- Closes the opening over a quadcopter's tilt servo and continues the body's skin.
- Datum: centreline, nose -y, z up from the feet; mm.
- Opening in side view (y, z): (-51.6, 63), (-45.8, 45.4), (-28.6, 36.3), (-6.8, 41.8), (-15.3, 57.4), (-15.3, 63), corners of radius 2.
- Skin to match, as half width at z = 34, half width at the roof, roof height: y = -54: 19.6, 13.3, 58.8; y = -42: 21.0, 15.0, 59.1; y = -28: 22.5, 16.4, 59.2; y = -12: 22.4, 17.1, 58.8; y = 8: 20.5, 16.8, 57.7. Roof edges have radius 3.
- Housing floor at z = 46, with holes at (±10.7, -26.6). Two 1.7 mm thread-forming screws come up through them to z = 50.9.
- Inside: a pinion of 16.8 diameter about y = -38.5, z = 49.1, at x = -6.2.
- Hands hold the aircraft here, by the flanks.
- No screw may show from above.
- 200,000 a year.

Hidden screws and a matching skin settle most of this piece. I mould it in ABS with a 1 mm wall, which keeps the inside of the roof just above the pinion, whose top is at z = 57.5.

The edge follows the opening with a 0.2 mm gap all round. Two posts run down from the roof and stand on the floor at z = 46, so the screws pull post against floor and do not bend the skin. Each post has a 1.4 mm pilot 12 mm deep; the screw reaches 4.9 mm into it, well short of the roof.

A hand squeezes the flanks, which would flex as plain sheets. Two ribs on each side, 0.5 mm thick at the foot and 0.7 mm at the roof, at y = -26.6 and -40, tie them to the roof, and the rear pair joins the posts. Posts and ribs all widen toward the roof, so the core draws straight out from below.

Sink marks in the skin set their sizes. Ribs of 0.9 mm at the foot would grow to 1.15 mm and meet the 1 mm roof thicker than the roof itself, where 0.7 mm is about the most that stays unseen. So they start at 0.5 mm and have 0.5° of draft a side. Pilots 11 mm deep would have 2.2 mm of solid plastic over them; 12 mm leaves 1.2 mm. That alone does not save the skin over the posts: their walls are 1.5 mm thick at the roof, and at 0.7 mm they would split round the screw. So the roof is also thinned from inside to 0.7 mm, in a ring 1 mm wide round each post, and the cover gets a fine spark-eroded texture, VDI 3400 grade 27, to hide the shallow dip that remains. I ask the body's designer for the same grade on the body, or the two skins would not match. Whether the texture hides it must be seen on the first mouldings, in light that grazes the roof.

The part in CadQuery (millimetres):

```python
"""Front cover."""

import math
import cadquery as cq

WALL = 1.0  # shells and covers
DRAFT, RIB_DRAFT = 1.0, 0.6
SIDES = (1, -1)
PILOT_D = 1.4
PILOT_DEPTH = 6
DEEP_PILOT = 12
BOSS_D = 3.7
DECK_Z = 34
BODY = [(-54, 19.6, 13.3, 58.8), (-42, 21.0, 15.0, 59.1), (-28, 22.5, 16.4, 59.2), (-12, 22.4, 17.1, 58.8), (8, 20.5, 16.8, 57.7), (28, 18.8, 15.9, 56.2), (47, 17.9, 15.2, 54.7)]
SHOULDER_R = 3
NOSE_R = 2.2
NOSE_Y = -52.5
NOSE_RAKE = 3
CHIN_Z, CHIN_T = 44.8, 1.2
FLOOR_Z = CHIN_Z + CHIN_T
SEAM = [(-15.3, 63), (-15.3, 57.4), (-6.8, 41.8), (-28.6, 36.3), (-45.8, 45.4), (-51.6, 63)]  # the front cover from the side
SEAM_R = 2
SEAM_GAP = 0.2
FRONT_SCREW = (10.7, -26.6)
COVER_RIB_Y, COVER_RIB_T, COVER_RIB_DRAFT = (FRONT_SCREW[1], -40), 0.5, 0.5  # carry a hand's grip on the cover's flanks, and stay thin at the roof against sink marks
SINK_ROOF, SINK_R = 0.7, (3.3, 3)  # the roof's thickness in a ring round each post, and the ring's outer radius, which narrows upward for draft


def both(*points):
    """Each point of the left side and its twin on the right."""
    return [(s * p[0], *p[1:]) for p in points for s in SIDES]


def across(points, x0, x1, radius, inset):
    """An outline in y and z, drawn out from x0 to x1."""
    outline = cq.Wire.makePolygon([cq.Vector(x0, y, z) for y, z in points], close=True)
    outline = outline.fillet2D(radius, outline.Vertices())
    return (
        cq.Workplane("YZ", origin=(x0, 0, 0))
        .newObject(outline.offset2D(-inset))
        .toPending()
        .extrude(x1 - x0)
    )


def block(x0, x1, y0, y1, z0, z1, draft=0):
    """A block with these sides at z0; with draft it narrows on its way up to z1, with negative draft it widens."""
    (x0, x1), height = sorted((x0, x1)), z1 - z0
    lean = height * math.tan(math.radians(draft))
    return cq.Workplane("XZ", origin=(x0, y1, z0)).wedge(
        x1 - x0, height, y1 - y0, lean, lean, x1 - x0 - lean, y1 - y0 - lean, centered=False
    )


def cone(r0, r1, height):
    """A cone that stands on z = 0."""
    return cq.Workplane(obj=cq.Solid.makeCone(r0, r1, height))


def boss(length, diameter=BOSS_D):
    """A screw boss that stands on z = 0 and widens toward its root."""
    return cone(diameter / 2, diameter / 2 + length * math.tan(math.radians(DRAFT)), length)


def pilot(depth=PILOT_DEPTH):
    """The hole for a screw that comes from below z = 0, with its lead-in."""
    hole = cone(PILOT_D / 2, PILOT_D / 2 - depth * math.tan(math.radians(RIB_DRAFT)), depth)
    return hole.union(cone(PILOT_D / 2 + 0.3, PILOT_D / 2 - 0.1, 0.4))


def body_section(row, inset, foot):
    """The outline across the body at one row, inset from the skin, from the roof down to z = foot."""
    y, low, high, roof = row
    lean = (low - high) / (roof - DECK_Z)

    def half(z):
        return low - lean * (z - DECK_Z) - inset * math.hypot(1, lean)

    top = roof - inset
    corners = [(-half(foot), foot), (half(foot), foot), (half(top), top), (-half(top), top)]
    outline = cq.Wire.makePolygon([cq.Vector(x, y, z) for x, z in corners], close=True)
    shoulders = [v for v in outline.Vertices() if v.Z > DECK_Z]
    return outline.fillet2D(SHOULDER_R - inset, shoulders)


def nose_plane(inset=0):
    rake = math.radians(NOSE_RAKE)
    return cq.Plane(origin=(0, NOSE_Y + inset, CHIN_Z), xDir=(1, 0, 0), normal=(0, math.cos(rake), -math.sin(rake)))


def body(inset=0):
    """The body's skin, or the room that lies inset within it."""
    sections = [body_section(row, inset, DECK_Z - 1 - inset) for row in BODY]
    skin = cq.Workplane(obj=cq.Solid.makeLoft(sections)).cut(
        cq.Workplane(nose_plane(inset * 1.2)).rect(100, 100).extrude(-20)
    )
    if not inset:
        skin = skin.faces("<Y").edges("not <Z").fillet(NOSE_R)
    return skin


screws = both((*FRONT_SCREW, FLOOR_Z))

posts = cq.Workplane()
for s in SIDES:
    for y in COVER_RIB_Y:
        posts = posts.union(block(s * FRONT_SCREW[0], s * 24, y - COVER_RIB_T / 2, y + COVER_RIB_T / 2, FLOOR_Z, 60, -COVER_RIB_DRAFT))
for screw in screws:
    posts = posts.union(boss(15).translate(screw))
for screw in screws:
    posts = posts.cut(pilot(DEEP_PILOT).translate(screw))
posts = posts.intersect(body(WALL / 2))

rings = cq.Workplane()  # thin the roof round the posts, which fill their middle again
for screw in screws:
    rings = rings.union(cone(*SINK_R, 15).translate(screw))
rings = rings.intersect(body(SINK_ROOF))

cover = (
    body()
    .cut(body(WALL))
    .cut(rings)
    .intersect(across(SEAM, -30, 30, radius=SEAM_R, inset=SEAM_GAP))
    .union(posts)
)

result = cover
```
